- The face that a 5 t load leans on, in a cradle wall of a transfer cart. Datum: top of the load floor, at the wall's mid-length.
- It stands on the floor, 740 mm long, and meets the wall's solid head 933 mm up.
- Behind it are upright bars 35 mm deep and then a 10 mm outer sheet. All join into one hollow wall.
- The load may push with 5 kN, 900 mm up.
- Guide shoes, each with a roller, sit at both ends of the wall, 42 and 866 mm up, and are greased from the side.
- A light barrier with an M12 x 1 barrel looks through at mid-length, 468 mm up. Nothing may stand out toward the load.
- Two per cart.

The wall works as a box in bending, so this sheet is one of its flanges. At 10 mm it makes the wall 55 deep: 740 x (55³ - 35³) / 12 / 27.5 = 277,000 mm³. The push of 5 kN at 900 then gives 16 MPa, and S235 is ample. The thickness also holds 9 mm of the light barrier's thread, so the sensor needs no nut on the load's side.

The sheet is a plain rectangle, 740 x 933. Half-round notches of 26 diameter in its end edges let a grease gun reach the four guide shoes.

It is laser cut and welded into the cradle. The M12 x 1 hole is drilled and tapped after that, and masked when the cradle is painted.

The part in build123d (millimetres):

```python
"""Inner skin. X runs along the wall from its mid-length, Y up; the top of the load floor is at Y = 635."""

from build123d import *

CRADLE_X = 370
SKIN_T = 10
CRADLE_Z, FLOOR_T = 585, 50
HEAD_Z = 1568
SHOE_Z, NOTCH_D = (677, 1501), 26
EYE_Z = 1103
FLOOR_TOP = CRADLE_Z + FLOOR_T
SIDES = (-1, 1)
FROM_BOTTOM = (Align.CENTER, Align.MIN)


def holes(points, diameter):
    """Round holes in the open sketch."""
    add([Pos(*p) * Face(Wire.make_circle(diameter / 2)) for p in points], mode=Mode.SUBTRACT)


bottom = FLOOR_TOP
eye = 12
taps = []

with BuildPart() as skin:
    with BuildSketch():
        with Locations((0, bottom)):
            Rectangle(2 * CRADLE_X, HEAD_Z - bottom, align=FROM_BOTTOM)
        holes([(sx * CRADLE_X, z) for sx in SIDES for z in SHOE_Z], NOTCH_D)  # the guide shoes are greased here
        holes([(0, EYE_Z)], eye)
        if taps:
            holes(taps, 5)
    extrude(amount=SKIN_T / 2, both=True)

result = skin.part
```
